- Clamps a glass condenser to a drive head by hand, without tools.
- Datum: the end face of the head's threaded spigot, positive toward the condenser; sizes in mm.
- Spigot: male thread 78 x 2 over 11 of length, bore 66. Behind it a shoulder 94 across begins at -14.
- Glass flange: 54 across, 6 thick, back face at -1, on a neck of 46. The nut must pass over this flange.
- A loose ring spring, 46 bore and 8 thick, lies on the neck behind the flange, its middle at +3 when clamped. The nut has to push it inward and against the glass.
- Condenser and receiver: 30 N.
- Hand torque: 1.5 Nm.
- Solvent drips.
- Yearly need: 3,000.

The nut must pass a 54 mm flange and then hold it, so it works through the loose ring spring. Its bore is 56. Inside, a 45 degree cone from 56 to 63 mm meets the coil and drives it both inward onto the neck and forward against the flange.

PP-GF30 withstands the solvents and is kinder to glass than metal. It is injection-moulded, with an unscrewing core for the 78 x 2 thread. The thread covers the spigot's full 11 mm, five and a half turns.

The nut is 21 long. Its mouth stops 3 mm before the shoulder, and 7 mm remain between spigot and end wall, so it can tighten up to 3 mm further.

Six broad ribs stand 2.5 proud of the 86 mm body. At 91 mm across them, 1.5 Nm takes 16 N on each side. The ribs taper by 2 degrees, so they leave the mould.

The model, in CadQuery:

```python
"""Condenser nut. Its bore passes over the glass flange; its cone drives the loose ring spring in behind that flange.
Z runs toward the head, against the brief's direction, and the spigot's end face lies at z = -80."""

import cadquery as cq
from math import sqrt

SEAL_X = -70
SEAL_T = 3
THREAD_D = 78
NUT_X, NUT_R, NUT_RIB_R, NUT_BORE = (-90, -69), 43, 45.5, 56
GLASS_NECK_D = 46
GLASS_FLANGE_T = 6
COIL_D = 8
COIL_R, COIL_X = (GLASS_NECK_D + COIL_D) / 2, SEAL_X - SEAL_T - GLASS_FLANGE_T - COIL_D / 2


def spin(corners):
    """Revolves (r, z) corners about Z."""
    return cq.Workplane("XZ").polyline(corners).close().revolve(360, (0, 0, 0), (0, 1, 0))


(end, mouth), r = NUT_X, THREAD_D / 2
cone = lambda at: (at, COIL_X + at - COIL_R - COIL_D / sqrt(2))
nut = spin([(NUT_BORE / 2, end), (NUT_R - 1.4, end), (NUT_R - 0.4, end + 1), (NUT_R, mouth), (r, mouth), (r, end + 8), (r - 0.1, end + 3), (33, end + 3),
            (32.8, cone(31.5)[1]), cone(31.5), cone(NUT_BORE / 2)])
ribs = spin([(r + 2, end + 1), (NUT_RIB_R - 0.9, end + 1), (NUT_RIB_R - 0.4, end + 1.5), (NUT_RIB_R, mouth), (r + 2, mouth)])
ribs = ribs.intersect(
    cq.Workplane(cq.Plane(origin=(0, 0, mouth), xDir=(1, 0, 0), normal=(0, 0, -1)))
    .polarArray(NUT_R, 30, 360, 6)
    .rect(12, 17)
    .extrude(mouth - end, taper=2)
)

result = nut.union(ribs)
```
